On top of an excavator boom lies the cylinder that moves the stick. Its rear eye hangs on a 12 mm pin between two equal ears, which you are to design; we need 80 a year.

Zero is the pin, with x along the boom's flat back toward the tip. The back lies 36 mm below the pin and is 3 mm steel sheet, stiffened from inside between x = -56 and 32. The cylinder's eye is 16 mm wide with 0.5 mm of play on each side, and the barrel, on its +x side, is 35 mm across from 20 mm off the pin onward.

The cylinder stays within 7 degrees of parallel to the back. With its oil shut in, it pushes toward the heel, that is toward -x, with up to 7.9 kN on the pair, and pulls the other way with up to 5.4 kN. Sand, oil and paint.

The push runs almost along the back, 36 mm above it, so each ear is a short cantilever: 3.93 kN x 36 mm = 141 N m at its foot. I spread the plate toward the heel, as a prop against the push. Its foot runs from about x = -44 to 18 and stays over the inside stiffening at both ends.

That foot is 62 mm long and 5 mm thick, which gives 43 MPa. S355 yields only at 355 MPa. Cracks would start at the weld's edge, where a stronger steel gains nothing, but a fillet weld's edge bears swings of about 63 MPa two million times. The pull of 5.4 kN gives 30 MPa the other way, so the widest swing is 73 MPa, which the edge bears about 1.3 million times. Only shut-in oil, forced from outside, brings these peaks, and that is far rarer. The top is rounded 14 mm about the pin, so 8 mm of steel surrounds the 12 mm hole.

Outline and hole are cut by laser, and the foot is straight to sit on the flat back. The program draws the hole at its finished 12 mm; the laser cuts it at 11.5 mm, to leave metal for the reamer. Once both ears are welded on, 17 mm apart, the holes are reamed in line, since welding would otherwise tilt the pin.

CAD program (build123d, mm):

```python
"""Boom ear."""

from collections import namedtuple
from functools import cache
from math import acos, atan2, cos, degrees, dist, radians, sin, tan
from build123d import *

Bore = namedtuple("Bore", "at along d depth pitch blind sink seat", defaults=(0, False, 0, False))
YP = (0, 1, 0)
UP = (0, 0, 1)
DOWN = (0, 0, -1)
Joint = namedtuple("Joint", "pin stud thread tail bush flange bush_l head head_h")  # stud: the pin's thread; thread: that of the cylinder's rod
SMALL = Joint(12, 8, 10, 14, 16, 20, 10, 16, 5)
EAR_T = 5
BACK_LINE = [(922, 92), (436, 355, 257), (146, 136)]
STICK_RAM_FOOT = (654, 278)
BOOM_EAR = [(0, 0, 14), (-42, -21, 0), (-46, -45, 0), (19, -45, 0)]  # along the boom's back


def polar(r, angle, origin=(0, 0)):
    return (origin[0] + r * cos(radians(angle)), origin[1] + r * sin(radians(angle)))


def heading(a, b):
    return degrees(atan2(b[1] - a[1], b[0] - a[0]))


def turn_at(a, b, c):
    """Degrees that the way a, b, c turns to the left at b."""
    return (heading(b, c) - heading(a, b) + 180) % 360 - 180


def banded(runs):
    """A face bounded by straight runs, with a tangent arc from each to the next."""
    with BuildSketch() as sketch:
        with BuildLine():
            for (start, end), (following, _) in zip(runs, runs[1:] + runs[:1]):
                Line(start, end)
                if dist(end, following) > 1e-6:
                    TangentArc(end, following, tangent=Vector(end) - Vector(start))
        make_face()
    return sketch.sketch


def rounded(corners):
    """A polygon of corners (x, y) or (x, y, radius)."""
    ring = list(zip(corners[-1:] + corners[:-1], corners, corners[1:] + corners[:1]))
    back = [b[2] * tan(radians(abs(turn_at(a, b, c))) / 2) if len(b) > 2 else 0 for a, b, c in ring]
    return banded([(polar(t, heading(b, c), b), polar(u, heading(c, b), c)) for (_, b, c), t, u in zip(ring, back, back[1:] + back[:1])])


def hull(circles):
    """A taut band round circles (x, y, radius), anticlockwise."""
    runs = []
    for a, b in zip(circles, circles[1:] + circles[:1]):
        outward = heading(a, b) - degrees(acos((a[2] - b[2]) / dist(a[:2], b[:2])))
        runs.append((polar(a[2], outward, a), polar(b[2], outward, b)))
    return banded(runs)


def half_section(corners):
    """Corners (r, z), to be revolved about z."""
    return Plane.XZ * rounded(corners)


def hole_section(b):
    """Mouth, wall, the tap's run-out and the drill's point."""
    r, core, floor = b.d / 2, (b.d - b.pitch) / 2, b.depth + 2 * b.pitch
    mouth = [(0, 0), (b.sink / 2, 0), (r, b.sink / 2 - r)] if b.sink else [(0, 0), (r, 0)]
    runout = [(core, b.depth), (core, floor)] if b.pitch else []
    return mouth + [(r, b.depth)] + (runout + [(0, floor + core / tan(radians(59)))] if b.blind else [(0, b.depth)])


@cache
def hole_shape(b):
    return Solid.revolve(half_section(hole_section(b)).face(), 360, Axis.Z)


def drill(bores):
    """Cuts jig holes into the part that is being built."""
    if bores:
        add([hole_shape(b._replace(at=0, along=0)).moved(Location(Plane(b.at, z_dir=b.along))) for b in bores], mode=Mode.SUBTRACT)


def through(points, d, t):
    """Drilled or reamed holes through a plate that lies from z = 0 to t."""
    return [Bore((x, y, t), DOWN, d, t) for x, y in points]


EAR_BORES = through([(0, 0)], SMALL.pin, EAR_T)
circles = BOOM_EAR
pin = STICK_RAM_FOOT
face = BACK_LINE[1::-1]

height = dist(pin, face[0][:2]) * sin(radians(heading(face[0], pin) - heading(*face)))
with BuildPart() as part:
    extrude(hull(circles), EAR_T, dir=UP)
    split(bisect_by=Plane((0, -height, 0), z_dir=YP))
    drill(EAR_BORES)

result = part.part
```
